This part carries the force of a hydraulic knee damper from its piston to an eye on the knee.

- Both neighbours are 7075 aluminium, and their facing ends lie 65 mm apart. The eye has 15 mm of solid depth above its face, the piston a 7.5 mm web with a pocket behind it.
- Between them the part slides 40 mm through a bronze guide of 8.03 mm bore, a polyurethane seal and a wiper, all for an 8 mm diameter.
- Push up to 7.4 kN; pull up to 1.5 kN at each swing of the leg.
- Oil on one side, damp and dust on the other.
- It must come apart for new seals, which go over one end.

3,000 are needed a year.

The guide and seal set the diameter, so the ends are what is left to design. On 8 mm, 7.4 kN is only 147 MPa. The push has to enter aluminium through shoulders, and these are the tight spot.

With M5 studs each shoulder keeps about 23 mm² after its 0.3 mm chamfer: 325 MPa, under the roughly 500 that 7075 bears. M6 would leave 14 mm² and 520 MPa. The pull then acts on the 3.8 mm thread relief, at about 130 MPa.

The studs are 8 mm long, which fills the piston's 7.5 mm web. The 2 mm reliefs let both shoulders seat fully.

A seal needs a hard, smooth, rustproof surface. The rod is 42CrMo4, turned and ground to 7.96 mm, then chromed to about 7.98, which leaves 0.05 mm in the guide. It has no flats or cross holes in its 65 mm, so nothing cuts the seal in its stroke.

The model, in build123d:

```python
"""Piston rod."""

import math
from build123d import *

EDGE = 0.4  # lead-in on turned edges
ROD_D, ROD_L, ROD_THREAD, ROD_PITCH, ROD_STUD = 8, 65, 5, 0.8, 8
ROD_FIT = 0.04  # its chrome brings it to f7


def steps(start, *lengths, bore=False, edge=EDGE):
    """A turned outline (r, z) from z = start through (diameter, z at its end), with its outside corners chamfered."""
    points, way = [], -1 if bore else 1
    for k, (d, end) in enumerate(lengths):
        r, begin = d / 2, lengths[k - 1][1] if k else start
        low = min(edge, way * (d - lengths[k - 1][0]) / 2) if k else edge
        high = min(edge, way * (d - lengths[k + 1][0]) / 2) if k + 1 < len(lengths) else edge
        points += [(r - way * low, begin), (r, begin + low)] if low > 0 else [(r, begin)]
        points += [(r, end - high), (r - way * high, end)] if high > 0 else [(r, end)]
    return [p for k, p in enumerate(points) if not k or math.dist(p, points[k - 1]) > 1e-6]


def half_section(outside, inside=()):
    """The face that is revolved about z: between a rising outside outline and a rising bore, or the axis."""
    inside = list(inside) or [(0, outside[0][1]), (0, outside[-1][1])]
    return Plane.XZ * Face(Wire.make_polygon([*outside, *inside[::-1]]))


def groove(d, z, width, outer):
    """Cuts a groove from the outer diameter down to d, centred on z."""
    revolve(Plane.XZ * Face(Wire.make_polygon([(d / 2, z - width / 2), (outer / 2 + 1, z - width / 2), (outer / 2 + 1, z + width / 2), (d / 2, z + width / 2)])), Axis.Z, mode=Mode.SUBTRACT)


ROD = steps(-ROD_STUD, (ROD_THREAD, 0), (ROD_D - ROD_FIT, ROD_L), (ROD_THREAD, ROD_L + ROD_STUD), edge=0.3)
ROD_RELIEFS = [(ROD_THREAD - 1.5 * ROD_PITCH, z, 2) for z in (-1, ROD_L + 1)]

with BuildPart() as rod:
    revolve(half_section(ROD), Axis.Z)
    for relief in ROD_RELIEFS:
        groove(*relief, ROD_THREAD)

result = rod.part
```
